At both ends of a servo motor's rotor, a ring must close the stack of steel sheets and the magnets on it, and give the balancer a place to work. About the shaft's axis, the ground seat is 50.06 mm in diameter, the magnets lie between 96.06 and 104.06 mm, and a glass bandage of 104.09 mm bore runs on over the ring. Up to 10 mm of length is free at each end. The rotor turns at 3,000 rpm, and up to 120 g mm of unbalance must be corrected at each end without cutting into sheets or magnets. Yearly need: 4,000.

The ring lies right beside the magnets' ends, so it must not be magnetic: plain steel would short part of their flux. Stainless 304 serves.

It is laser-cut from 6.35 mm plate, and the bore is then turned to 50 mm, which gives a press fit of 0.06 mm on the seat. A 0.5 mm chamfer on one side of the bore leads it on. The outside is 103.66 mm, so it covers the magnets' ends almost to their full height and stays 0.2 mm inside the bandage.

Balancing is done by adding weight. Twelve M6 holes on an 88 mm circle take set screws. A 6 mm long screw weighs about 0.8 g, and six in neighbouring holes add up to 3.86 x 0.8 x 44 = 136 g mm, more than the 120 asked. Screws can be moved or taken out again, which drilled pits can't.

CAD program (build123d, mm):

```python
"""Rotor end plate."""

import math
from build123d import *

ROTOR_D = 96
ROTOR_BORE = 50
MAGNET_T = 4
GLUE = 0.03
MAGNET_D = ROTOR_D + 2 * (GLUE + MAGNET_T)
END_PLATE_T = 6.35
END_PLATE_D = MAGNET_D - 0.4
BALANCE_HOLES, BALANCE_CIRCLE = 12, 88
LOW = (Align.CENTER, Align.CENTER, Align.MIN)


def rounds(corners):
    """Each corner of a closed line, as (point,) if it is sharp, or as (start, middle, end, centre) of its arc."""
    out = []
    for before, corner, after in zip(corners[-1:] + corners, corners, corners[1:] + corners[:1]):
        point = Vector(corner[:2])
        if len(corner) == 2:
            out.append((point,))
            continue
        back, on = ((Vector(c[:2]) - point).normalized() for c in (before, after))
        half, inward = math.radians(back.get_angle(on)) / 2, (back + on).normalized()
        leg, centre = corner[2] / math.tan(half), point + inward * (corner[2] / math.sin(half))
        out.append((point + back * leg, centre - inward * corner[2], point + on * leg, centre))
    return out


def outline(corners, plane=Plane.XY):
    """A face through corners (x, y), or (x, y, radius) where one is rounded."""
    area = sum(a[0] * b[1] - b[0] * a[1] for a, b in zip(corners, corners[1:] + corners[:1]))
    turns = [turn[:3] for turn in rounds(corners if area > 0 else corners[::-1])]
    edges = []
    for turn, following in zip(turns, turns[1:] + turns[:1]):
        edges += [Edge.make_three_point_arc(*turn)] if len(turn) > 1 else []
        edges.append(Edge.make_line(turn[-1], following[0]))
    with BuildSketch(plane) as face:
        add(Face(Wire(edges)))
    return face.sketch


def section(corners):
    """Half a section through the axis, from (radius, z)."""
    return outline(corners, Plane.XZ)


END_PLATE_LINE = [(ROTOR_BORE / 2 + 0.5, END_PLATE_T), (ROTOR_BORE / 2, END_PLATE_T - 0.5), (ROTOR_BORE / 2, 0)]

with BuildPart() as plate:
    revolve(section([*END_PLATE_LINE, (END_PLATE_D / 2, 0), (END_PLATE_D / 2, END_PLATE_T)]), Axis.Z)
    with PolarLocations(BALANCE_CIRCLE / 2, BALANCE_HOLES):
        Cylinder(6 / 2, END_PLATE_T, align=LOW, mode=Mode.SUBTRACT)

result = plate.part
```
